Forearm structure of a bench robot. Datum: elbow axis, z = 0 on the elbow reducer's output face, x toward the tool, mm.
- Reducer below: Ø70 pilot, sixteen M3 on Ø62.
- Elbow motor above: face at z 16, spigot Ø50, four M5 on Ø70.
- Spindle at x 275: a nut from below, Ø56, flange face at z -9, six M4 on Ø64. A second nut's plate lies at z 50: M4 at 44 behind (±39) and 36.5 ahead (±25.5), two 4 mm dowels 53 behind (±39).
- Two 100 W motors on plates at z 50, x 63.3 and 185.5, M4 at -2 and +12, y ±39.5. They need cooling.
- Countershaft holder at x 124.4, z 31: M4 at ±24, ±41.
- Panel posts: M4 at x 36 (±34) and 164 (±30), z 31.
- Inner arm passes below z -6.5; an M10 stop at x 139.5 takes 0.5 kN.
- Lower nut cover: two M3 at x 233 (±5.5), z -9. Earth screw: M4 at x 13, y -36.5, z 16. Zeroing pin from below: Ø5 at x 23.2, y -43.7, 6 deep from z 2. A 2.5 mm cover closes the top.
- Payload 7 kg; elbow torque 56 N m. 1,200 a year.

Everything on the forearm hangs on this piece, and the belts run between its two ends. I make it a trough with a 6 mm floor: stiff, open from above for assembly, and castable without loose cores. It is A356, gravity die cast with 1.5 mm left on its main machined faces, then milled from below and above.

A chin drops at the nose to the lower nut's face, so the nut is seated in solid metal. The upper plate stands on posts grown from the walls. Its dowel holes are reamed in the same set-up in which the nut's seat is bored, from above through the open trough, because one spindle runs through both nuts.

The small motors' plates lie on cast pads 30 mm long, joined to the walls, which carry the heat away. Ribbed Ø12 bosses, milled at one height, take the holder and the panel posts. The M10 stop has its own Ø28 boss. A lip inside the upper edge locates a cover.

The model, in CadQuery:

```python
"""Outer arm frame.

The origin is at the robot's foot, on the shoulder's axis: the brief's datum lies at x 325, z 222.
J2 is the elbow, J3 the spindle's lift and J4 its turn.
"""

import math
import cadquery as cq


def polar(radius, angle, x=0, y=0):
    return x + radius * math.cos(math.radians(angle)), y + radius * math.sin(math.radians(angle))


def circle_of(pcd, count, start=0, x=0):
    return [polar(pcd / 2, start + 360 * k / count, x) for k in range(count)]


def both_sides(*spots):
    return [(x, side * y) for x, y in spots for side in (-1, 1)]


def slope(angle):
    return math.tan(math.radians(angle))


def belt_centres(pitch, small, large, teeth):
    """The distance between two pulleys that a belt of so many teeth spans."""
    step, centres = (large - small) * pitch / (2 * math.pi), teeth * pitch / 2
    for _ in range(40):
        lean = math.asin(step / centres)
        centres = ((teeth - (small + large) / 2) * pitch - 2 * step * lean) / (2 * math.cos(lean))
    return centres


LINK_1, LINK_2 = 325, 275
J2_X = LINK_1
J4_X = LINK_1 + LINK_2
STOCK = 1.5  # left on castings where they are machined
DRAFT_OUT, DRAFT_IN = 1, 2
LEAD_IN = 0.5  # chamfer at seats and spigots
PRESS = 0.02
PITCH = {3: 0.5, 4: 0.7, 5: 0.8, 6: 1, 10: 1.5}
CLEAR = {3: 3.4, 4: 4.5, 5: 5.5, 6: 6.6}
STOP_THREAD = 10
STOP_X, STOP_TOP, STOP_BOSS = 464.5, 215, 28  # J2's bush meets the inner arm's flank just past the range
ELBOW_ZERO, ELBOW_ZERO_D = polar(49.5, -62, J2_X), 5
ELBOW_ZERO_DEPTH = 6
J2_SEAT_Z = 188.5
J2_GEAR = dict(d=90, ring=21, height=33.5, pcd=84, screw=3, out_d=70, out_pcd=62, cup=50, shaft=9, hub=(19.2, 37.5), ring_seal=(73, 1.5), out_seal=(54, 1), ratio=50)
OUTPUT_SCREWS = 16
J2_OUT_Z = J2_SEAT_Z + J2_GEAR["height"]
J1_MOTOR = dict(square=60, flange=6.5, length=99, spigot=50, pcd=70, screw=5, holes=4, shaft=11, reach=30, key=4, brake=0, plugs=(-6, 8))
J2_MOTOR = dict(J1_MOTOR, length=80, shaft=9, key=3)
FRAME_LOW, SEAM, FRAME_CORNER, ELBOW_BOSS_Z, ELBOW_BOSS_R, CHIN_Z = 224, 268, 13, 219, 42, 213
SEAM_FLANK = [(282, 29), (300, 43), (335, 52), (420, 56), (520, 54), (600, 46.5), (650, 36)]
CHIN_FLANKS = {  # these cut the facet under the nose
    223: [(270, 50), (350, 61), (420, 60), (510, 51.5), (600, 41.3), (643, 30.5)],
    269: [(260, 60), (350, 72), (420, 71), (510, 63), (603, 49.3), (652, 37.7)],
}
LUMP_FLANKS = {
    CHIN_Z - STOCK: [(547, 14), (571, 35), (602, 40.3), (641, 27.5)],
    FRAME_LOW + 2: [(530, 18), (564, 38.5), (602, 40.9), (642.7, 30)],
}
FLOOR_Z, FLOOR_FLANK = 230, [(289, 25), (304, 36.5), (337, 45), (420, 49), (520, 46.5), (600, 37.5), (638, 26)]
LIP_TOP, LIP_OUT, LIP_IN = 272, 3, 6  # locates the cover
DECK_Z, DECK_X, DECK_HALF, BOSS_D, POST_SEAT = 253, (411, 497), 46.5, 12, (2, 12.7)  # the machined tops of the bosses
MOTOR_PAD, MOTOR_PAD_AT, NOSE_ROOM = (30, 24), (5, 46), 76  # pads that take the small motors' heat; room for the roll nut pulley
J2_MOTOR_Z, J2_PAD, J2_PAD_CORNER, FRAME_SCREW_SINK = 238, 63, 7, 3.5
FRAME_EARTH, FRAME_EARTH_SEAT = (338, -36.5), (6, 12.7)  # beside the J2 motor; length and width of its bare seat
BOWL_SCREWS = both_sides((-42, 5.5))
NUT_SCREWS = 6
SPLINE_NUT = dict(seat=56, flange=72, pcd=64, ring=23, barrel=(-17, 43))  # heights from the flange's underside
NUT_PLATE_SCREWS, NUT_PLATE_DOWELS = both_sides((-44, 39), (36.5, 25.5)), both_sides((-53, 39))
LIFT_BELT = dict(pitch=5, small=18, large=30, teeth=60, width=9, z=260.5)  # set to 35 N a side; J3's peak pulls 59 N
ROLL_BELT = dict(pitch=5, small=14, large=44, teeth=90, width=15, z=235.5)  # 160 N a side; J4's peak pulls 286 N
FAST_BELT = dict(pitch=3, small=22, large=80, teeth=96, width=9, z=260.5)  # 44 N a side; J4's peak pulls 83 N
for stage in (LIFT_BELT, ROLL_BELT, FAST_BELT):
    stage["centres"] = belt_centres(stage["pitch"], stage["small"], stage["large"], stage["teeth"])
J3_MOTOR_X = J4_X - LIFT_BELT["centres"]
COUNTER_X = J4_X - ROLL_BELT["centres"]
J4_MOTOR_X = COUNTER_X - FAST_BELT["centres"]
SMALL_MOTORS_X = J3_MOTOR_X, J4_MOTOR_X
HOLDER_SLOTS = both_sides((-24, 41), (24, 41))
DECK_SCREWS = both_sides((-2, 39.5), (12, 39.5))
STAND_POSTS = both_sides((361, 34), (489, 30))
MOTOR_PLATE_HOLES = [(motor + x, y) for motor in SMALL_MOTORS_X for x, y in DECK_SCREWS]
HOLDER_HOLES = [(COUNTER_X + x, y) for x, y in HOLDER_SLOTS]
DECK_HOLES = HOLDER_HOLES + STAND_POSTS
FRAME_SCREWS = circle_of(J2_GEAR["out_pcd"], OUTPUT_SCREWS, 11.25, J2_X)


def at(piece, spots, z=0, x=0, turn=0):
    """Copies of a piece at these spots, each turned so far about its own x."""
    return cq.Workplane().newObject([piece.val().moved(cq.Location(cq.Vector(u + x, v, z), cq.Vector(1, 0, 0), turn)) for u, v in spots])


def level(z):
    return cq.Workplane("XY", origin=(0, 0, z))


def inset(flank, by):
    """A flank's points, moved inward; its ends move in with the flat rear and the flat nose."""
    moved = []
    for k, (x, y) in enumerate(flank):
        (x0, y0), (x1, y1) = flank[max(k - 1, 0)], flank[min(k + 1, len(flank) - 1)]
        rise = (y1 - y0) / (x1 - x0)
        along = by if k == 0 else -by if k == len(flank) - 1 else by * rise / math.hypot(1, rise)
        moved.append((x + along, y + along * rise - by * math.hypot(1, rise)))
    return moved


def hull(flank, z, corner):
    """A plan with a flat rear, two curved flanks, a flat nose and round corners."""
    rear, nose = flank[0][0], flank[-1][0]
    right = cq.Edge.makeSpline([cq.Vector(x, -y, z) for x, y in flank])
    left = cq.Edge.makeSpline([cq.Vector(x, y, z) for x, y in flank[::-1]])
    first, last = right.paramAt(0), right.paramAt(1)

    def centre(u):
        """The centre of a corner's arc that touches the right flank at u."""
        inward = cq.Vector(0, 0, 1).cross(right.tangentAt(u, mode="parameter"))
        return right.positionAt(u, mode="parameter") + inward * corner

    def touch(x):
        """Where the arc with its centre at x touches the right flank."""
        low, high = first, last
        for _ in range(60):
            middle = (low + high) / 2
            if centre(middle).x < x:
                low = middle
            else:
                high = middle
        return (low + high) / 2

    start, end = touch(rear + corner), touch(nose - corner)
    rear_y, nose_y = -centre(start).y, -centre(end).y
    right_way, left_way = right.tangentAt(end, mode="parameter"), right.tangentAt(start, mode="parameter")
    right = right.trim(start, end)
    left = left.trim(first + last - end, first + last - start)
    nose_right, nose_left = cq.Vector(nose, -nose_y, z), cq.Vector(nose, nose_y, z)
    rear_right, rear_left = cq.Vector(rear, -rear_y, z), cq.Vector(rear, rear_y, z)
    return cq.Wire.assembleEdges([
        right,
        cq.Edge.makeTangentArc(right.endPoint(), right_way, nose_right),
        cq.Edge.makeLine(nose_right, nose_left),
        cq.Edge.makeTangentArc(nose_left, cq.Vector(0, 1, 0), left.startPoint()),
        left,
        cq.Edge.makeTangentArc(left.endPoint(), cq.Vector(-left_way.x, left_way.y, 0), rear_left),
        cq.Edge.makeLine(rear_left, rear_right),
        cq.Edge.makeTangentArc(rear_right, cq.Vector(0, -1, 0), right.startPoint()),
    ])


def lofted(*hulls):
    return cq.Workplane(obj=cq.Solid.makeLoft(list(hulls), True))


def rounded(length, width, radius):
    """A rectangle with round corners."""
    return cq.Sketch().rect(length, width).vertices().fillet(radius).reset()


def turned(profile):
    """A piece of revolution about z, from its corners (radius, z)."""
    return cq.Workplane("XZ").polyline(profile).close().revolve(360, (0, 0, 0), (0, 1, 0))


def cone(d, z0, z1, draft=DRAFT_IN):
    """A drafted boss or core, d across at z0, that widens toward z1."""
    return turned([(0, z0), (d / 2, z0), (d / 2 + abs(z1 - z0) * slope(draft), z1), (0, z1)])


def seat(d, mouth, floor):
    """The room of a bore, with a lead-in at its mouth."""
    way = math.copysign(1, floor - mouth)
    return turned([(0, mouth - 3 * way), (d / 2 + LEAD_IN, mouth - 3 * way), (d / 2 + LEAD_IN, mouth), (d / 2, mouth + way * LEAD_IN), (d / 2, floor), (0, floor)])


def drilled(d, depth):
    """The room of a blind hole down from z = 0, with its drill's point."""
    return turned([(0, 0), (d / 2, 0), (d / 2, -depth), (0, -depth - d / 2 * slope(31))])


def tapped(size, depth):
    """The room of a blind thread down from z = 0; the drill goes two pitches further."""
    core, floor = (size - PITCH[size]) / 2, depth + 2 * PITCH[size]
    return turned([(0, 0), (size / 2, 0), (size / 2, -depth), (core, -depth), (core, -floor), (0, -floor - core * slope(31))])


def from_below(piece, spots, z, x=0):
    return at(piece, spots, z, x, turn=180)


def motor_holes(motor):
    return circle_of(motor["pcd"], motor["holes"], 45)


def frame_skin():
    return (
        lofted(hull(inset(SEAM_FLANK, 2.3), FRAME_LOW, FRAME_CORNER - 2), hull(SEAM_FLANK, SEAM, FRAME_CORNER))
        .intersect(lofted(*[hull(flank, z, FRAME_CORNER - 2) for z, flank in CHIN_FLANKS.items()]))
        .union(lofted(*[hull(flank, z, FRAME_CORNER - 1) for z, flank in LUMP_FLANKS.items()]))
        .union(lofted(*[hull(inset(SEAM_FLANK, LIP_OUT + by), z, FRAME_CORNER - LIP_OUT) for z, by in ((SEAM, 0), (LIP_TOP + STOCK, 0.4))]))
        .union(cone(2 * ELBOW_BOSS_R - 4, ELBOW_BOSS_Z - STOCK, FRAME_LOW + 1, 3).translate((J2_X, 0, 0)))
        .union(cone(STOP_BOSS, STOP_TOP - STOCK, FRAME_LOW + 1, 3).translate((STOP_X, 0, 0)))
    )


def frame_room():
    """The trough of the frame, less its bosses, and the two cored bores."""
    top = LIP_TOP + STOCK
    room = lofted(hull(FLOOR_FLANK, FLOOR_Z, 7), hull(inset(SEAM_FLANK, LIP_IN), top, FRAME_CORNER - LIP_IN))
    room = room.edges("<Z").fillet(2.5)
    nose = cone(NOSE_ROOM, FLOOR_Z + 1, top, DRAFT_OUT).edges("<Z").fillet(2)
    room = room.union(nose.translate((J4_X, 0, 0)))

    # the raised floor under the J2 motor
    front, high = J2_X + J2_PAD / 2 + 9, J2_MOTOR_Z + STOCK
    step = [(270, high), (front, high), (front + 12 * slope(15), high - 12), (270, high - 12)]
    room = room.cut(cq.Workplane("XZ").polyline(step).close().extrude(70, both=True))

    room = room.cut(at(cone(BOSS_D, DECK_Z + STOCK, FRAME_LOW), DECK_HOLES))

    # ribs from the bosses to the walls
    drop = DECK_Z - FRAME_LOW
    foot = 5 / 2 + drop * slope(DRAFT_IN)
    rib = cq.Workplane("XZ").polyline([(-5 / 2, 0), (-foot, -drop), (foot, -drop), (5 / 2, 0)]).close().extrude(12, both=True)
    room = room.cut(at(rib, [(x, y + math.copysign(12, y)) for x, y in DECK_HOLES], DECK_Z + STOCK))

    # posts of the nut plate and pads of the motor plates
    rear_posts = [(J4_X + (x + u) / 2, y + math.copysign(4, y)) for (x, y), (u, _) in zip(NUT_PLATE_SCREWS, NUT_PLATE_DOWELS)]
    front_posts = [(J4_X + x + 4, y + math.copysign(4, y)) for x, y in NUT_PLATE_SCREWS[2:]]
    motor_pads = [(motor + x, y) for motor in SMALL_MOTORS_X for x, y in both_sides(MOTOR_PAD_AT)]
    for spots, plan in (
        (rear_posts, rounded(20, 19, 5)),
        (front_posts, rounded(19, 19, 5.5)),
        (motor_pads, rounded(*MOTOR_PAD, 4)),
    ):
        room = room.cut(level(top + 1).pushPoints(spots).placeSketch(plan).extrude(FRAME_LOW - top, taper=-DRAFT_OUT))

    return (
        room
        .union(cone(J2_MOTOR["spigot"] - 3 * STOCK, ELBOW_BOSS_Z - STOCK, J2_MOTOR_Z + 2 * STOCK).translate((J2_X, 0, 0)))
        .union(cone(SPLINE_NUT["seat"] - 3 * STOCK, CHIN_Z - STOCK, FLOOR_Z + STOCK).translate((J4_X, 0, 0)))
    )


frame = frame_skin().cut(frame_room())

# chin, lip and elbow boss are faced
frame = frame.intersect(level(CHIN_Z).center(J2_X, 0).box(900, 200, LIP_TOP - CHIN_Z, centered=(True, True, False)))
frame = frame.cut(level(ELBOW_BOSS_Z).center(J2_X, 0).circle(ELBOW_BOSS_R + 5).extrude(-5))

# the tops of the deck's bosses, the posts' seats, the J2 motor's pad and the earth's seat
deck = rounded(DECK_X[1] - DECK_X[0], 2 * DECK_HALF, 10)
frame = (
    frame
    .cut(level(DECK_Z).pushPoints([(sum(DECK_X) / 2, 0)]).placeSketch(deck).extrude(2 * STOCK))
    .cut(level(DECK_Z).pushPoints(STAND_POSTS[:2]).slot2D(sum(POST_SEAT), POST_SEAT[1], 90).extrude(2 * STOCK))
    .cut(level(J2_MOTOR_Z).pushPoints([(J2_X, 0)]).placeSketch(rounded(J2_PAD, J2_PAD, J2_PAD_CORNER)).extrude(2 * STOCK))
    .cut(
        level(J2_MOTOR_Z)
        .pushPoints([(FRAME_EARTH[0] + FRAME_EARTH_SEAT[0] / 2, FRAME_EARTH[1])])
        .slot2D(sum(FRAME_EARTH_SEAT), FRAME_EARTH_SEAT[1])
        .extrude(2 * STOCK)
    )
)

# bores
frame = (
    frame
    .cut(seat(J2_GEAR["out_d"], ELBOW_BOSS_Z, J2_OUT_Z).translate((J2_X, 0, 0)))
    .cut(seat(J2_MOTOR["spigot"], J2_MOTOR_Z, ELBOW_BOSS_Z).translate((J2_X, 0, 0)))
    .cut(seat(SPLINE_NUT["seat"], CHIN_Z, FLOOR_Z + 1).translate((J4_X, 0, 0)))
)

# screws and dowels
screw_seats = level(J2_MOTOR_Z - FRAME_SCREW_SINK).pushPoints(FRAME_SCREWS)
frame = (
    frame
    .cut(screw_seats.circle(6 / 2).extrude(6))
    .cut(level(J2_MOTOR_Z - FRAME_SCREW_SINK).pushPoints(FRAME_SCREWS).circle(CLEAR[3] / 2).extrude(-15))
    .cut(at(tapped(5, 11), motor_holes(J2_MOTOR), J2_MOTOR_Z, J2_X))
    .cut(at(tapped(4, 11.5), DECK_HOLES, DECK_Z))
    .cut(at(tapped(4, 11.5), MOTOR_PLATE_HOLES, LIP_TOP))
    .cut(at(tapped(4, 11.5), NUT_PLATE_SCREWS, LIP_TOP, J4_X))
    .cut(from_below(tapped(4, 11.5), circle_of(SPLINE_NUT["pcd"], NUT_SCREWS), CHIN_Z, J4_X))
    .cut(at(drilled(4 - PRESS, 7), NUT_PLATE_DOWELS, LIP_TOP, J4_X))
    .cut(at(tapped(4, 8), [FRAME_EARTH], J2_MOTOR_Z))
    .cut(from_below(tapped(3, 7.5), BOWL_SCREWS, CHIN_Z, J4_X))
)

# J2's stop and the elbow's zero
frame = (
    frame
    .cut(level(STOP_TOP).center(STOP_X, 0).circle(STOP_THREAD / 2).extrude(FLOOR_Z - STOP_TOP))
    .cut(level(STOP_TOP).center(STOP_X, 0).circle(STOP_BOSS / 2 + 1).extrude(-2 * STOCK))
    .cut(from_below(drilled(ELBOW_ZERO_D, ELBOW_ZERO_DEPTH), [ELBOW_ZERO], FRAME_LOW))
)

result = frame
```
